Third wheel of a servo's gear train, heights from its underside. A pinion with 12 teeth of module 0.3, 20 degrees, shifted out by 0.3, drives it from 9.15 mm away. The wheel passes 2.5 N m at stall to a 14-tooth pinion of module 0.4, shift 0.3, that hangs below it on the same axis; that one's upper end is 6.34 over the tips and may reach up to 1.3.

The gear under it is 0.3 below. A 6.5 mm shaft stands 11.2 mm away, and a bearing on that shaft starts at 2.6. The wheel and the pinion that hangs below it run together on a 2 mm pin. The pin's upper bush, in a 7 mm boss, should come down as far as it can, ideally to 1.4, because the pin is highly stressed in bending.

Bringing the bush down shapes this wheel. Its top has a dish 1 mm deep, 11.8 across at the floor, so the 7 mm boss reaches inside and the pin's free span is 1 mm shorter. The toothed rim keeps its full 2.3 face and stays 0.3 under the bearing.

The centres give 49 teeth, shifted inward by 0.3. At 15.12 across, the wheel passes the shaft with 0.39 to spare.

The piece is 16MnCr5, turned, broached, hobbed and case-hardened. The pinion is pressed into a toothed hole with about 1 mm of full grip. There 2.5 N m makes about 130 MPa on the flanks of the 14 teeth. A countersink 0.3 deep at the dish's floor takes the pinion's tips when they are staked over, so it can't work its way down and out.

The part in CadQuery (millimetres):

```python
"""Third wheel."""

import math
import cadquery as cq


def polar(r, degrees):
    return r * math.cos(math.radians(degrees)), r * math.sin(math.radians(degrees))


PRESSURE_ANGLE, BACKLASH = 20, 0.02  # the backlash comes off each tooth


class Teeth:
    def __init__(self, count, module, shift, stub=0, backlash=BACKLASH):  # shift, and what is taken off the tips, in modules
        self.count, self.module, self.shift, self.stub, self.backlash = count, module, shift, stub, backlash


THIRD_WHEEL = Teeth(49, 0.3, -0.3)
THIRD_PINION = Teeth(14, 0.4, 0.3)
TOOTH_CHAMFER = 0.15
THIRD_WHEEL_H = 2.3
DISH_D, DISH_FLOOR_D, DISH_DEPTH = 13.2, 11.8, 1
THIRD_SPIGOT_D = 6.3
KEY_DEPTH = 1.2
KEY_GRIP = 0.005
STAKE_H = 0.3  # countersink in the dish's floor, into which the tips of the lower pinion's teeth are staked


def tip_d(teeth):
    return teeth.module * (teeth.count + 2 + 2 * teeth.shift - 2 * teeth.stub)


def root_d(teeth):
    return teeth.module * (teeth.count - 2.5 + 2 * teeth.shift)


def base_d(teeth):
    return teeth.module * teeth.count * math.cos(math.radians(PRESSURE_ANGLE))


def half_tooth(teeth, r, grown=0):
    """Degrees from the middle of a tooth to its involute flank, at radius r."""
    pressure, rolled = math.radians(PRESSURE_ANGLE), math.acos(min(1, base_d(teeth) / 2 / r))
    thickness = teeth.module * (math.pi / 2 + 2 * teeth.shift * math.tan(pressure)) - teeth.backlash
    return math.degrees(thickness / (teeth.module * teeth.count) + math.tan(pressure) - pressure - math.tan(rolled) + rolled + grown / r)


def toothed(teeth, inner_d=None, outer_d=None, grown=0):
    """Involute teeth between two circles, root and tip if none are given; the first tooth points along +x."""
    low, high = (inner_d or root_d(teeth)) / 2, (outer_d or tip_d(teeth)) / 2
    foot, step = max(low, base_d(teeth) / 2), 360 / teeth.count
    gear = cq.Workplane("XY").moveTo(*polar(low, -half_tooth(teeth, low, grown)))
    for middle in (k * step for k in range(teeth.count)):
        flank = lambda r, side: polar(r, middle + side * half_tooth(teeth, r, grown))
        if foot > low:
            gear = gear.lineTo(*flank(foot, -1))
        gear = (
            gear.threePointArc(flank((foot + high) / 2, -1), flank(high, -1))
            .threePointArc(polar(high, middle), flank(high, 1))
            .threePointArc(flank((foot + high) / 2, 1), flank(foot, 1))
        )
        if foot > low:
            gear = gear.lineTo(*flank(low, 1))
        gear = gear.threePointArc(polar(low, middle + step / 2), polar(low, middle + step - half_tooth(teeth, low, grown)))
    return gear.close()


def key_hole(pinion, spigot_d):
    """The toothed hole of a wheel: tight on the tips and flanks of its pinion's spigot."""
    return toothed(pinion, spigot_d - 2 * KEY_DEPTH * pinion.module, spigot_d, -KEY_GRIP)


def half_section(*points):
    """Half of a turned piece, as (diameter, z) corners."""
    return cq.Workplane("XZ").polyline([(d / 2, z) for d, z in points]).close()


def wheel_rim(teeth, low, high, c=TOOTH_CHAMFER):
    return [(tip_d(teeth) - 2 * c, low), (tip_d(teeth), low + c), (tip_d(teeth), high - c), (tip_d(teeth) - 2 * c, high)]


def tooth_gaps(teeth, height):
    """What the hob takes from a blank."""
    return (
        cq.Workplane("XY")
        .circle(tip_d(teeth) / 2 + 2 * teeth.module)
        .extrude(height)
        .cut(toothed(teeth, outer_d=tip_d(teeth) + teeth.module / 10).extrude(height))
    )


floor = THIRD_WHEEL_H - DISH_DEPTH
wheel = (
    half_section(
        (0, 0), *wheel_rim(THIRD_WHEEL, 0, THIRD_WHEEL_H), (DISH_D, THIRD_WHEEL_H), (DISH_FLOOR_D, floor),
        (THIRD_SPIGOT_D + 2 * STAKE_H, floor), (THIRD_SPIGOT_D, floor - STAKE_H), (0, floor - STAKE_H))
    .revolve(360, (0, 0, 0), (0, 1, 0))
    .cut(tooth_gaps(THIRD_WHEEL, THIRD_WHEEL_H))
    .cut(key_hole(THIRD_PINION, THIRD_SPIGOT_D).extrude(floor))
)

result = wheel
```
